This piece is the whole barrier between air and vacuum in a magnetic rotary drive. Distances in mm run from the chamber flange's face.

- Front: CF knife edge, tip 0.65 deep on 41.9, 20 degree flank, floor at 1.2. A bolt ring clamps it, bored 48.3 to a shoulder at 7.6, then 38.2.
- Inside: cover 33.8 across, seated at 15; circlip DIN 472-32 at 18; bearing 12 x 32 x 10 from 25, located; rotor 27 across, 69 to 129; bearing 10 x 26 x 8 from 130, floating; shaft end at 141.
- Outside: collar bored 38.1, stopped at 55 by its 35 bore; spring pack bored 35, 57 to 65; bearings 30 x 42 x 7 from 68 and 143, retaining ring SW 30 at 150; magnet liner bored 30.4, 76 to 115; knob floor at 155.

Each extra millimetre between the magnets costs a quarter of the torque. Loads: 1 bar outside, 142 N and 62 N at the inner bearings. Bake 120 °C; 300 a year.

A barrier with no joint has no joint to leak, so the can is turned in one piece from 304 bar, which is non-magnetic enough to let the field through.

The wall under the magnets matters most. A 28 mm bore leaves 0.5 mm round the rotor, and 29.6 mm outside leaves 0.4 mm to the liner. The wall between is 0.8 mm. It would buckle at about 424,000 x (0.8/28.8)³ = 9 MPa, 90 times the atmosphere.

Inside, apart from the circlip's groove, each diameter is smaller than the one before, so everything enters from the front. The step from 32.02 to 28 mm stops the front bearing; a 26.03 mm pocket lets the rear one slide. Knife edge and both seats are cut in one chucking.

Outside, the bearing seats are 29.98 mm, so the rings still slide after a bake. The neck is 38 mm and its end face stops the collar. The closed end is 12 mm thick and carries the retaining ring's groove.

The part in OpenSCAD (millimetres):

```openscad
// Can.

$fn = 96;

EDGE = 0.3;  // broken edges
BEVEL = 1;  // chamfers that show
LOOSE = 0.2;
FIT = 0.02;
FLOAT = 0.03;
FRONT_OD = 32;  // 6201
FRONT_W = 10;
REAR_OD = 26;  // 6000
AIR_BORE = 30;  // 6806
AIR_W = 7;
CAN_GROOVE = 29.2;
CAN_RING_T = 1.5;
CLIP_GROOVE = 33.7;  // circlip DIN 472 32
CLIP_T = 1.2;
RING_PLAY = 0.1;
WAVE_ID = 35;
RECESS_D = 48.3;
RECESS_FLOOR = 1.2;
KNIFE_D = 41.9;
KNIFE_TIP = 0.65;
KNIFE_FLANK = 20;
KNIFE_FOOT = 41.5;
NECK_D = 38;
HEAD_D = RECESS_D + 0.05;  // H7/t6
HEAD_END = 7.6;
RECESS_DEEP = KNIFE_TIP + (HEAD_D - KNIFE_D) / 2 * tan(KNIFE_FLANK);
COVER_AT = 11;
COVER_D = 34;
COVER_T = 4;
CLIP_AT = 18;
FRONT_VAC_AT = 25;
REAR_VAC_AT = 130;
CAN_BORE = 28;
MOUTH_D = 40;
MOUTH_END = 5;
THROAT_D = 35;
THROAT_END = 8;
NECK_END = 55;
STEP_D = WAVE_ID - LOOSE;
CAN_D = 29.6;
POCKET_END = 142;
BARREL_END = 150;
CAN_END = 154;
FRONT_AIR_AT = 68;
REAR_AIR_AT = BARREL_END - AIR_W;
STEP_END = FRONT_AIR_AT - 0.3;  // stops the barrel when it is pushed against the wave spring

// corners are [diameter, z] or [diameter, z, chamfer]
CAN_OUT = [
    [KNIFE_D, KNIFE_TIP],
    [HEAD_D, RECESS_DEEP],
    [HEAD_D, HEAD_END, 0.5],
    [NECK_D, HEAD_END],
    [NECK_D, NECK_END, EDGE],
    [STEP_D, NECK_END],
    [STEP_D, STEP_END, BEVEL],
    [AIR_BORE - FIT, STEP_END],
    [AIR_BORE - FIT, FRONT_AIR_AT + AIR_W],
    [CAN_D, FRONT_AIR_AT + AIR_W + 1],
    [CAN_D, REAR_AIR_AT - 2],
    [AIR_BORE - FIT, REAR_AIR_AT - 1],
    [AIR_BORE - FIT, CAN_END, BEVEL]
];
CAN_IN = [
    [KNIFE_FOOT, RECESS_FLOOR],
    [MOUTH_D, RECESS_FLOOR],
    [MOUTH_D, MOUTH_END],
    [THROAT_D, MOUTH_END, 0.5],
    [THROAT_D, THROAT_END],
    [COVER_D, THROAT_END],
    [COVER_D, COVER_AT + COVER_T],
    [FRONT_OD + FIT, COVER_AT + COVER_T, 0.2],
    [FRONT_OD + FIT, FRONT_VAC_AT + FRONT_W],
    [CAN_BORE, FRONT_VAC_AT + FRONT_W, 0.2],
    [CAN_BORE, REAR_VAC_AT - 0.5],
    [REAR_OD + FLOAT, REAR_VAC_AT + 0.5],
    [REAR_OD + FLOAT, POCKET_END],
    [0, POCKET_END],
    [0, CAN_END]
];
CAN_RING_GROOVE = [CAN_GROOVE, BARREL_END - RING_PLAY, BARREL_END + CAN_RING_T];

function reversed(list) = [for (i = [len(list) - 1 : -1 : 0]) list[i]];
function point(corner) = [corner[0] / 2, corner[1]];
function toward(from, to, distance) = from + distance * (to - from) / norm(to - from);

// The points of one corner: the corner itself, or the two ends of its chamfer.
function corner_points(corners, i) =
    let (n = len(corners), corner = corners[i], p = point(corner))
    len(corner) < 3 ? [p] : [
        toward(p, point(corners[(i + n - 1) % n]), corner[2]),
        toward(p, point(corners[(i + 1) % n]), corner[2])
    ];

// The sketch of a turned piece; grooves are [diameter, from, to].
module half_section(outside, inside, grooves = []) {
    corners = concat(outside, reversed(inside));
    difference() {
        polygon([for (i = [0 : len(corners) - 1]) each corner_points(corners, i)]);
        for (groove = grooves)
            translate([groove[0] / 2, groove[1]])
                square([groove[0], groove[2] - groove[1]]);
    }
}

module can() {
    difference() {
        rotate_extrude()
            half_section(CAN_OUT, CAN_IN, [CAN_RING_GROOVE]);
        translate([0, 0, CLIP_AT])
            cylinder(d = CLIP_GROOVE, h = CLIP_T + RING_PLAY);
    }
}

can();
```
